- Closes the lower half of a serving robot's base. Datum: floor midway between the drive wheels, nose toward −y.
- Upper shell, at z = 166: outline 446 × 482 mm, centred on y = 12, ends bowed to 560 mm radius, corners 95 mm. Its lip hangs 3 mm down, 1.9 mm inside the outline.
- Base plate: underside at z = 28, M4 threads at (±70, −200), (±199, 88), (±90, 219).
- Tyres: 45 × 165 mm at x = ±185, moving 10 mm up and down. Casters sweep 49 mm radius about (±125, −155) and (±139, 165).
- Laser scanner: needs z = 155.5 to 176.5 free, round the nose back to y = −98.
- Battery door in the tail: 192 mm wide, z = 32 to 153, inner face seated at y = 235.5, M3 screws at x = ±88.5, z = 48 and 138. It carries charging parts on a flat 1.6 mm inside the tail's crown.
- Sills of 10 mm pass below.
- Knocks from shoes and chair legs; wet wiping.
- 3,000 a year.

A large, closed ring with many openings, 3,000 times a year, suits injection moulding in ABS, which takes knocks and wiping. The wall is 3 mm. It leans in 1.5° toward the floor for release, 3.7 mm over its height, and stands 25 mm clear of the floor.

A floor flange about 30 mm wide lies under the base plate and takes the six screws. Inside the flange the floor is open. The flange is notched to leave ways of 50 × 160 mm for the tyres, and of 51 and 60 mm radius for the casters. The door's opening and the swell round the nose need slides in the mould; the scanner's slot is open at the top edge.

At the top the wall is stepped to 1.5 mm, so the shell's lip fits inside. Ledges 14 mm wide beside the door hold its threaded inserts. The swell adds up to 1.4 mm of wall, where chair legs hit.

The six screw holes are 6.5 mm wide, which gives an M4 screw 1.25 mm of room each way, more than the moulding's expected scatter of about 1 mm. The usual 4.5 mm would give only 0.25 mm: the holes could miss the plate's threads, and a ring forced into place stays strained. Washers of 12 mm under the screws' heads span the wide holes.

The model, in FreeCAD:

```python
"""Skirt."""

import math
import FreeCAD as App
import Part
from FreeCAD import Vector

SIDES = (1, -1)  # the robot's left, then its right; the nose points to -y
BASE_PLAN = (223, 241, 560, 95)  # half width, half length, bow of nose and tail, corner radius
BASE_MIDDLE, BASE_WALL = 12, 3
SKIRT_Z = 25
SEAM_Z = 166
SKIRT_DRAFT = 1.5
SKIRT_ROUND = 10
SKIRT_FLANGE = 34
NOSE_SWELL = [(48, -0.8), (104, 1.4), (116, -0.8)]  # height, how far it stands out
SLOT_HEIGHT, SLOT_END = 21, -98
TAIL_FLAT = 1.6  # flat for the charging parts
LAP = 3  # the upper shell's lip inside the skirt
SKIRT_SCREWS = [(side * x, y) for x, y in ((70, -200), (199, 88), (90, 219)) for side in SIDES]
SKIRT_HOLE = 6.5  # wide for M4, to take up the moulding's scatter; 12 mm washers span it
DOOR_WIDTH, DOOR_SPAN, DOOR_GAP, DOOR_SEAT, DOOR_LEDGE = 192, (32, 153), 0.4, 235.5, 14
DOOR_SCREWS = [(x * 88.5, z) for x in SIDES for z in (48, 138)]
WALL = 2.5
TRACK = 370
WHEEL_WIDTH = 45
WHEEL_WAY = 160
ARM_X = 139
FRONT_CASTER, REAR_CASTER, CASTER_ROOMS = (125, -155), (ARM_X, 165), (51, 60)


def tan(degrees):
    return math.tan(math.radians(degrees))


TAIL = App.Placement(
    Vector(0, BASE_MIDDLE + BASE_PLAN[1] - TAIL_FLAT, SEAM_Z),
    App.Rotation(Vector(0, 0, 1), 180) * App.Rotation(Vector(1, 0, 0), 90 + SKIRT_DRAFT),
)


def pillow(plan, inset=0):
    """Straight flanks, bowed ends and round corners."""
    width, length, bow, corner = (size - inset for size in plan)
    turn = math.asin((width - corner) / (bow - corner))
    centre = Vector(width - corner, length - bow + (bow - corner) * math.cos(turn), 0)
    arc = [centre + Vector(math.sin(a), math.cos(a), 0) * corner for a in (math.pi / 2, math.pi / 4, turn)]
    back = [Vector(-p.x, p.y, 0) for p in reversed(arc)]
    edges = []
    for way in SIDES:
        for three in (arc, (arc[2], Vector(0, length, 0), back[0]), back):
            edges.append(Part.Arc(*(p * way for p in three)).toShape())
        edges.append(Part.LineSegment(back[2] * way, arc[0] * -way).toShape())
    return Part.Wire(edges)


def stacked(*levels):
    """A solid with straight sides through (wire, height) levels."""
    return Part.makeLoft([wire.translated(Vector(0, 0, z)) for wire, z in levels], True, True)


def rounded_box(size, corner, radius, way):
    """A box with its four edges along way rounded."""
    box = Part.makeBox(*size, corner)
    edges = [e for e in box.Edges if abs(e.tangentAt(e.FirstParameter).dot(way)) > 0.9]
    return box.makeFillet(radius, edges)


def base_outline(inset):
    return pillow(BASE_PLAN, inset).translated(Vector(0, BASE_MIDDLE, 0))


def skirt_inset(z):
    return (SEAM_Z - z) * tan(SKIRT_DRAFT)


def skirt_body(inset):
    body = stacked(*((base_outline(inset + skirt_inset(z)), z) for z in (SKIRT_Z + inset, SEAM_Z + inset)))
    bottom = [e for e in body.Edges if e.CenterOfMass.z < SKIRT_Z + inset + 1]
    body = body.makeFillet(SKIRT_ROUND - inset, bottom)
    flat = Part.makeBox(120, 160, 10 + inset, Vector(-60, inset - 96 - 80, -inset))
    return body.cut(flat.transformed(TAIL.toMatrix()))


def scanner_slot():
    radius = SLOT_HEIGHT / 2
    near, far = SLOT_END - radius, SLOT_END - 300
    low, high = SEAM_Z - radius, SEAM_Z + radius
    end = Part.Arc(Vector(-300, near, low), Vector(-300, SLOT_END, SEAM_Z), Vector(-300, near, high)).toShape()
    sides = Part.makePolygon([
        Vector(-300, near, high),
        Vector(-300, far, high),
        Vector(-300, far, low),
        Vector(-300, near, low),
    ])
    return Part.Face(Part.Wire([end] + sides.Edges)).extrude(Vector(600, 0, 0))


def wheel_ways(height):
    """What the floor of the base leaves open for wheels and casters."""
    ways = [
        Part.makeCylinder(room, height, Vector(-x, y, SKIRT_Z))
        for (x, y), room in zip((FRONT_CASTER, REAR_CASTER), CASTER_ROOMS)
    ]
    width = WHEEL_WIDTH + 5
    corner = Vector(-TRACK / 2 - width / 2, -WHEEL_WAY / 2, SKIRT_Z)
    ways.append(rounded_box((width, WHEEL_WAY, height), corner, 4, Vector(0, 0, 1)))
    return ways + [way.mirror(Vector(0, 0, 0), Vector(1, 0, 0)) for way in ways]


def skirt_opening():
    floor = Part.Face(base_outline(SKIRT_FLANGE).translated(Vector(0, 0, SKIRT_Z)))
    return floor.extrude(Vector(0, 0, 8)).multiFuse(wheel_ways(8)).removeSplitter()


def lap_room():
    """The step in the skirt's upper edge."""
    return stacked((base_outline(1.5), SEAM_Z - LAP - 0.4), (base_outline(1.4), SEAM_Z + 1))


def door_way(gap):
    """The battery door's outline, from its seat to beyond the tail"""
    low, high = DOOR_SPAN
    size = (DOOR_WIDTH + 2 * gap, 300 - DOOR_SEAT, high - low + 2 * gap)
    return rounded_box(size, Vector(-DOOR_WIDTH / 2 - gap, DOOR_SEAT, low - gap), 6 + gap, Vector(0, 1, 0))


def door_ledge(grow):
    near, far, back = DOOR_WIDTH / 2 - DOOR_LEDGE - grow, DOOR_WIDTH / 2 + DOOR_GAP, DOOR_SEAT - 4 - grow
    corners = [(near, back), (far + WALL + grow, back), (far + WALL + grow, 260), (far, 260), (far, DOOR_SEAT), (near, DOOR_SEAT)]
    return Part.makePolygon([Vector(x, y, 0) for x, y in corners + corners[:1]])


def make_skirt():
    skirt = skirt_body(0)
    # Bumper swell round the nose; it thickens the wall outward
    swell = stacked(*(
        (base_outline(skirt_inset(z) + 1).translated(Vector(0, -proud - 1, 0)), z) for z, proud in NOSE_SWELL
    ))
    swell = swell.common(Part.makeBox(600, 300, 200, Vector(-300, -300, 0)))
    skirt = skirt.fuse(swell).removeSplitter()
    skirt = skirt.cut(skirt_body(BASE_WALL))
    skirt = skirt.cut(lap_room())
    skirt = skirt.cut(scanner_slot())
    skirt = skirt.cut(skirt_opening())
    for x, y in SKIRT_SCREWS:
        skirt = skirt.cut(Part.makeCylinder(SKIRT_HOLE / 2, BASE_WALL, Vector(x, y, SKIRT_Z)))
    # Opening for the battery, with a ledge on each side for the door's inserts
    ledge = stacked((door_ledge(1.1), SKIRT_Z), (door_ledge(0), DOOR_SPAN[1] - 8)).common(skirt_body(BASE_WALL / 2))
    skirt = skirt.multiFuse([ledge, ledge.mirror(Vector(0, 0, 0), Vector(1, 0, 0))]).removeSplitter()
    skirt = skirt.cut(door_way(DOOR_GAP))
    for x, z in DOOR_SCREWS:
        skirt = skirt.cut(Part.makeCylinder(2, 6, Vector(x, DOOR_SEAT, z), Vector(0, -1, 0)))
    return skirt.removeSplitter()


result = make_skirt()
Part.show(result)
```
